Two cargo pallets are built each year for an underwater vehicle that drops its load through an opening in its floor. This is the pallet's top.

- Load: 1,600 kg in air, spread evenly.
- The floor opening is 1,500 x 646 mm. The top must pass through it freely while guides lower down hold the pallet to 0.5 mm. The guides stand 6 mm into the opening from every side, just below the top, which must drop between them too.
- Underneath, an aluminium frame carries it: two 50 mm wide beams along the outer long edges, and four 50 mm wide cross members, at 500 mm either side of the middle and at both ends.
- Users lash cargo with 35 mm straps, at many places along the length.
- It sinks and is lifted out, so water must pass through quickly.
- Service is in sea water.

The top becomes one weldment with its frame, so I take 5052-H32 plate, which welds well and stands the sea. It is laser-cut at 1,487 x 633 mm, 6.5 mm smaller than the opening on every side. The guides allow only 0.5 mm of movement, so the edge never touches the floor. On its way down it passes the guides themselves with just 0.5 mm a side, so any weld along it is ground flush. The corners have a 10 mm radius.

Fourteen slots of 200 x 50 mm lie in two rows, 200 mm apart along the pallet. They take straps and let water through. Their long sides run across, so 150 mm wide strips remain between them to carry the load to the beams. The laser's square edges can cut a tight strap and let the cargo go, so the slots are rounded to 3 mm on both faces before welding. At the faces this leaves the strips 144 mm wide.

Thickness follows from those strips. The load is 16.7 kPa over a clear width of 533 mm. Taken as simply supported, 8 mm plate sees about 75 MPa beside the rounded slots, against a yield near 190. Cargo on small feet would need boards under it.

CAD program (CadQuery, mm):

```python
"""Pallet plate."""

import cadquery as cq

BEAM = 50
WELL_BEAM_Y = 348
DECK_T = 8
WELL_L, WELL_W, PALLET_PLAY = 1500, 2 * WELL_BEAM_Y - BEAM, 6.5  # the cargo rides on a pallet, which falls out through the floor and the open belly
PALLET_L, PALLET_W = WELL_L - 2 * PALLET_PLAY, WELL_W - 2 * PALLET_PLAY

plate = (
    cq.Workplane("XY")
    .rect(PALLET_L, PALLET_W)
    .extrude(-DECK_T)
    .edges("|Z")
    .fillet(10)
    .faces(">Z")
    .workplane(origin=(0, 0, 0))
    .rarray(200, 280, 7, 2)
    .slot2D(200, 50, 90)  # drains and lashing slots
    .cutThruAll()
)

# The slots' edges are rounded on both faces, to spare the straps
inside = cq.selectors.BoxSelector(
    (-PALLET_L / 2 + 20, -PALLET_W / 2 + 20, -DECK_T - 1),
    (PALLET_L / 2 - 20, PALLET_W / 2 - 20, 1),
)
plate = plate.faces("|Z").edges(inside).fillet(3)

result = plate
```
